Forty loose pins form the fixed internal teeth of a cycloidal reducer; at 5,000 units that makes 200,000 a year. Each lies in a half-round groove of 4 mm JS5 in an iron case, on a 104 mm circle. The groove is 18 mm long, and bearing rings close both ends, covering the outer part of the pin.

Two hardened discs, each 8.9 mm wide, press on the pin, one on each half of its length. The busiest pin takes an estimated 850 N from a disc at rated torque. Collisions bring five times that torque, spread over more pins. The pin should be free to roll in its groove, in grease.

Every micrometre of diameter shows up as play at the robot's arm, and the cases vary slightly from one to the next.

Contact pressure comes first: 850 N over 8.55 mm, clear of the end radius, on a 2 mm radius is about 1,350 MPa. Through-hardened 100Cr6 at 61 HRC is the usual answer for rolling contact at that level.

At this quantity the pin is cropped from wire and its ends are rounded by heading, so no turning is needed. After hardening and tumbling it is ground centreless.

The middle size is 3.995 mm, which leaves 0.005 in the groove, enough to enter and to roll. Pins are sorted in steps of 0.001, and assembly picks the grade that closes the play in each measured case. That costs less than holding every groove to a micrometre.

A length of 17.8 leaves 0.2 mm between the bearing rings, so the pin is never clamped endways. The 0.3 mm end radii help it slide into its groove.

The model, in build123d:

```python
"""Ring pin."""

from build123d import *

EDGE = 0.3
GROOVE_D = 4
PIN_PLAY = 0.005  # of the middle grade in its groove
PIN_D = GROOVE_D - PIN_PLAY
PIN_LENGTH = 17.8
ON_FLOOR = (Align.CENTER, Align.CENTER, Align.MIN)

with BuildPart() as pin:
    Cylinder(PIN_D / 2, PIN_LENGTH, align=ON_FLOOR)
    fillet(pin.edges().filter_by(GeomType.CIRCLE), EDGE)

result = pin.part
```
